A freezer unit of about 100 kg stands in a welded frame that is slid in and out of a kiosk as one piece. Its four upright posts are stainless square tubes of 30 mm, and across the frame their facing sides are 320 mm apart. The part wanted ties two posts together and keeps the frame square; the most loaded one also carries 30 kg at its middle. Condensation and spilt mix reach it. Each unit has four, so 800 are made a year.

A plain length of tube does this job, and at 800 a year a saw cut at each end is nearly all the shaping I want to pay for. I use 30 × 30 × 2 mm stainless tube, 320 mm long: the same width as the posts, so the faces come flush, and the same steel, so it welds without fuss and needs no paint.

Strength is no issue. Thirty kilograms at the middle gives 294 × 320 / 4 = 23.5 N m, and a section modulus of 1,860 mm³, with the corners rounded, makes that 13 MPa. The width is there for the welds and for stiff corners.

Both ends are closed by the posts, so air heated inside would blow through the last bit of weld. One 4.5 mm hole, 40 mm from an end and through one wall only, lets it out. The hole stays open, so that wall must face down in the frame, where spilt mix can't run in from above.

The model, in OpenSCAD:

```openscad
// Chassis cross tube, drawn upright about its middle. In the frame it lies level, with its -Y side and the vent facing down.

$fn = 96;

TUBE = 30;
POST_X = 175;
length = 2 * POST_X - TUBE;
eps = 0.01;

module rounded_rectangle(w, h, r) {
    offset(r) square([w - 2 * r, h - 2 * r], center = true);
}

module box_section(w, h, wall, r) {
    difference() {
        rounded_rectangle(w, h, r);
        rounded_rectangle(w - 2 * wall, h - 2 * wall, r - wall);
    }
}

difference() {
    linear_extrude(length, center = true) box_section(TUBE, TUBE, 2, 3);

    // vent for welding
    translate([0, 0, length / 2 - 40])
        rotate([90, 0, 0])
            cylinder(d = 4.5, h = TUBE / 2 + eps);
}
```
